A flat cable, 23 by 5 mm, feeds a lift and rolls up and down all day. Its fixed end needs an anchor on the machine's spine.

Datum: the spine's mounting face (x = 0, outward positive) and the middle of two M4 threads in it, at z = ±5; y runs toward the cable.

- The spine offers a flat from y = -7.5 to 7.5, and 9 mm of thread.
- The cable runs vertically, its middle at x = 19.65, y = 25.
- A flat strap closes over it at x = 22, with two M3 screws 31 mm apart that reach in 6 mm. It should squeeze the cable by 0.3 mm.
- A round cover encloses all this: inside radius 116 mm about a vertical axis at x = -85, y = 35.5.
- No sharp edge may touch the cable.
- 200 a year.

The cable lies beside the spine's flat, not over it, so the piece is a short arm: bolted at one end, with the cable's seat toward the other. I mill it from 6061, 51 by 20 mm and 22 mm thick, then tumble it to take the edges off, and anodise it.

The seat is a groove across the outer face, 23.4 mm wide and 4.7 mm deep. The 5 mm cable stands out by 0.3 mm, and the strap squeezes it by just that when it meets the metal. The M3 threads stand either side of the groove.

The M4 heads are sunk 11 mm. That leaves 11 mm under the head, so a 20 mm screw uses the spine's 9 mm of thread. The outer corner near these screws lies 114.9 mm from the cover's axis, which leaves about 1 mm.

CAD program (build123d, mm):

```python
"""Cable comb, drawn where it sits in the machine: the spine's mounting face is at x = -85, outward is toward -x, and the middle of the two M4 screws is at y = -35.5, z = 315."""

import math
from build123d import *

BOSS_FACES = (69, 85)
COMB_X, COMB_Y, COMB_Z, COMB_H, COMB_SCREW_Y, COMB_SINK = (-107, -BOSS_FACES[1]), (-42, 9), 305, 20, -35.5, 11
STRAP_PITCH = 31
CABLE_SQUEEZE = 0.3
LOOP_Y, LOOP_W, LOOP_T = -10.5, 23, 5  # the flat cable's middle in y, its width and its thickness
THREAD = {2: (0.4, 1.6, 2.4, 3.8, 1.5), 2.5: (0.45, 2.05, 2.9, 4.5, 2), 3: (0.5, 2.5, 3.4, 5.5, 2.5), 4: (0.7, 3.3, 4.5, 7, 3),
          5: (0.8, 4.2, 5.5, 8.5, 4), 6: (1, 5, 6.6, 10, 5), 8: (1.25, 6.8, 9, 13, 6)}
UP, DOWN = (Align.CENTER, Align.CENTER, Align.MIN), (Align.CENTER, Align.CENTER, Align.MAX)
X = Vector(1, 0, 0)


def facing(way, points):
    """Places on a face whose outside lies toward way."""
    return [Location(Plane(origin=p, z_dir=way)) for p in points]


def drilled(places, d, depth):
    with Locations(*places):
        Cylinder(d / 2, depth, align=DOWN, mode=Mode.SUBTRACT)


def tapped(places, m, reach):
    """Blind threads for screws that reach so far in."""
    pitch, drill = THREAD[m][:2]
    drilled(places, m, reach + 2 * pitch)
    drilled(places, drill, reach + 4 * pitch)


def cleared(places, m, depth):
    drilled(places, THREAD[m][2], depth)


def counterbored(places, m, depth, sink):
    drilled(places, math.ceil(THREAD[m][3] * 2 + 1) / 2 + (m > 4) / 2, sink)
    cleared(places, m, depth)


def comb_screws(x):
    return facing(-X, [(x, COMB_SCREW_Y, COMB_Z + dz) for dz in (5, COMB_H - 5)])


def strap_screws(x, z):
    return facing(-X, [(x, LOOP_Y + dy / 2, z) for dy in (-STRAP_PITCH, STRAP_PITCH)])


COMB_STRAP = (COMB_X[0], COMB_Z + COMB_H / 2)


def cable_seat(strap, thickness, y0, z0, height):
    """The lift's flat cable is laid into its outer face, and a strap squeezes it."""
    with BuildPart() as seat:
        with BuildSketch(Plane.YZ.offset(strap[0])):
            with Locations((y0, z0)):
                RectangleRounded(COMB_Y[1] - y0, height, 1, align=Align.MIN)
        extrude(amount=thickness)
        with Locations((strap[0], LOOP_Y, z0)):
            Box(2 * (LOOP_T - CABLE_SQUEEZE), LOOP_W + 0.4, height, align=UP, mode=Mode.SUBTRACT)
        tapped(strap_screws(*strap), 3, 6)
    return seat.part


thickness = COMB_X[1] - COMB_X[0]
with BuildPart() as comb:
    add(cable_seat(COMB_STRAP, thickness, COMB_Y[0], COMB_Z, COMB_H))
    counterbored(comb_screws(COMB_X[0]), 4, thickness, COMB_SINK)

result = comb.part
```
